- Carries two idlers that keep a robot's rubber track tight, one at each end.
- The axle crosses a sliding steel stem, 30 mm wide and 40 high with 2.5 mm walls, through a 22 mm hole. It must stay square to the stem for good.
- From the stem's middle, each idler's bearing stack runs from 54 to 80 mm: two 6003 bearings (17 x 35 x 10) with a 6 mm ring between them.
- An M8 screw with a 4 mm washer holds each stack endwise.
- Worst belt load 1,560 N, all on one idler when a stone gets under the belt.
- Wet, salty snow.
- 400 a year.

One idler may take the full 1,560 N at 67 mm from the middle. At the stem's side that is 81 N m, or 78 MPa in a 22 mm axle; at the root of the 17 mm journal it is 42 MPa.

Strength is therefore easy, and the joint decides the material. Welding through both stem walls keeps the axle square without play. S355 welds without the preheating that a medium-carbon shaft steel wants.

The axle is turned, 159 mm long. A plain middle of 21.9 mm slips through the stem's hole and ends 54 mm out on each side, where its shoulders stop the inner rings. Each journal is 25.5 long, half a millimetre short of the bearing stack, so the washer clamps the rings and not the axle's end. Both ends are tapped M8, 20 deep. Zinc plating follows the welding.

The model, in CadQuery:

```python
"""Tension axle. Welded through the stem, which keeps it square."""

import math
import cadquery as cq

def tan(a): return math.tan(math.radians(a))


PITCH = {3: 0.5, 4: 0.7, 5: 0.8, 6: 1, 8: 1.25, 10: 1.5, 12: 1.75, 16: 2, 20: 2.5}
LEAD_IN = 0.5
IDLER_U = 54
IDLER_LEDGE = 6
IDLER_NECK_D = 22
PIN_PLAY = 0.08
IDLER_TAP = 20
BEARINGS = {"6003": (17, 22.8, 35, 10), "6004": (20, 27, 42, 12), "6201": (12, 18.4, 32, 10)}  # bore, inner ring, outside, width


def shaft(d, u, edge=LEAD_IN):
    """A round bar from -u to u with chamfered ends."""
    return cq.Workplane("XY").circle(d / 2).extrude(u, both=True).faces("|Z").edges().chamfer(edge)


def pilot_depth(d, depth):
    """How deep the drill's point goes under a blind thread."""
    return depth + 3 * PITCH[d] + (d - PITCH[d]) / 2 / tan(59)


def tapped(z, d, depth):
    """A blind tapped hole with its countersink and the drill's point, down from z."""
    core = (d - PITCH[d]) / 2
    return (
        cq.Workplane("XZ", origin=(0, 0, z))
        .polyline([
            (0, 0),
            (d / 2 + LEAD_IN, 0),
            (d / 2, -LEAD_IN),
            (d / 2, -depth),
            (core, -depth),
            (core, -depth - 3 * PITCH[d]),
            (0, -pilot_depth(d, depth)),
        ])
        .close()
        .revolve(360, (0, 0, 0), (0, 1, 0))
    )


IDLER_HUB_L = 2 * BEARINGS["6003"][3] + IDLER_LEDGE
IDLER_AXLE_U = IDLER_U + IDLER_HUB_L - 0.5

journals = shaft(BEARINGS["6003"][0], IDLER_AXLE_U, edge=0.3)
neck = shaft(IDLER_NECK_D - PIN_PLAY, IDLER_U, edge=0.3)
thread = tapped(IDLER_AXLE_U, 8, IDLER_TAP)

result = journals.union(neck).cut(thread).cut(thread.mirror("XY"))
```
